In a powered hand orthosis, this link lies over the little finger's first bone and presses on it through a saddle. It also carries the linkage for the outer joints. Datum: crank pivot, all in one plane.
- Crank at (0, 0) and guide link at (11.9, 10.0): the bar swings on 2.01 mm steel pins that are fixed in those parts.
- Rocker at (63.5, 2.5) and strut at (69.5, −13): 1.97 mm shoulder screws.
- All four neighbours hold it in slots 4 mm wide.
- Saddle: bolted on one face with two M1.6 screws, the first at (45.5, −6), the second 7 mm on toward the rocker's pivot. It bears up under the first screw with at most 95 N.
- Greased, unsealed pivots; sweat.
- 100 a year.

A flat plate 3.9 mm thick runs in the 4 mm slots with 0.1 mm to spare. It is milled from 7075-T6 and anodised black.

The outline joins the pivots with arms 5.5 mm wide: down from the guide pivot to the saddle's first screw, up to the rocker's pivot, with a branch to the strut. The bend at the first screw forms a knee that sits in the saddle, so the finger's push goes into the bar and not through the small screws.

The arm bends most just ahead of the guide pivot. Taken square to it, 95 N × 35 mm over a section modulus of 3.9 × 5.5² / 6 = 19.7 mm³ gives 169 MPa, about a third of the alloy's yield. The guide eye itself is wider, 7.5 mm, because its hole lies where the bending peaks.

Holes on the fixed pins are 2.04 mm, those for the shoulder screws 2.0. Inside corners of 2.2 mm suit an ordinary cutter.

CAD program (build123d, mm):

```python
"""Short proximal bar."""

import math
from collections import namedtuple
from build123d import *

PIN = 2
PIN_RUNS = 2.04
EYE = 2.75
BARREL = 10
TONGUE = 3.9
CORNER = 2.2
BAR_EYE = 3.75
CUFF_THREAD = 1.6
BAR_SCREW_PITCH = 7
BAR_BRANCH = 12
BAR_GUIDE = Vector(15.5, 0).rotate(Axis.Z, 40)  # from the crank's pivot to the guide link's
Size = namedtuple("Size", "guide knee top end push_rod ear middle_end saddle tip_rod")
SHORT = Size(BAR_GUIDE, Vector(45.5, -6), Vector(63.5, 2.5), Vector(69.5, -13), 62, Vector(25.5, 4.5), Vector(51.5, 0), 6.5, 57.5)  # for a finger whose bones are 37, 21 and 21 long
UP = (Align.CENTER, Align.CENTER, Align.MIN)
CUT = Mode.SUBTRACT


def heading(way):
    return math.degrees(math.atan2(way.Y, way.X))


def spot(place, *at):
    return (place * Pos(*at)).position


def link_outline(bars, eyes, corner=CORNER):
    """Round-ended bars (from, to, width) and eyes (place, radius); drawn oversize and taken back, which rounds every inside corner."""
    with BuildSketch() as sketch:
        for a, b, width in bars:
            with Locations((a + b) / 2):
                SlotCenterToCenter((b - a).length, width + 2 * corner, rotation=heading(b - a))
        for at, radius in eyes:
            with Locations(at):
                Circle(radius + corner)
        offset(amount=-corner)
    return sketch.sketch


def peg(place, d, z0, z1, mode=Mode.ADD):
    """A cylinder along the Z of place, from z0 to z1."""
    with Locations(place * Pos(0, 0, min(z0, z1))):
        Cylinder(d / 2, abs(z1 - z0), align=UP, mode=mode)


ORIGIN = Vector(0, 0)


def bores(d, *places):
    for at in places:
        peg(Pos(at), d, -BARREL, BARREL, CUT)


def bar_mount(size):
    """The first screw of the proximal saddle; X runs through the second."""
    return Pos(size.knee) * Rot(0, 0, heading(size.top - size.knee))


def bar_screws(size):
    return [spot(bar_mount(size), x, 0) for x in (0, BAR_SCREW_PITCH)]


def bar_outline(size):
    branch = spot(bar_mount(size), BAR_BRANCH, 0)
    return link_outline([(a, b, 2 * EYE) for a, b in ((ORIGIN, size.guide), (size.guide, size.knee), (size.knee, size.top), (branch, size.end))], ((size.guide, BAR_EYE),))


size = SHORT

with BuildPart() as bar:
    extrude(bar_outline(size), TONGUE / 2, both=True)
    bores(PIN_RUNS, ORIGIN, size.guide)
    bores(PIN, size.end, size.top)
    bores(CUFF_THREAD, *bar_screws(size))

result = bar.part
```
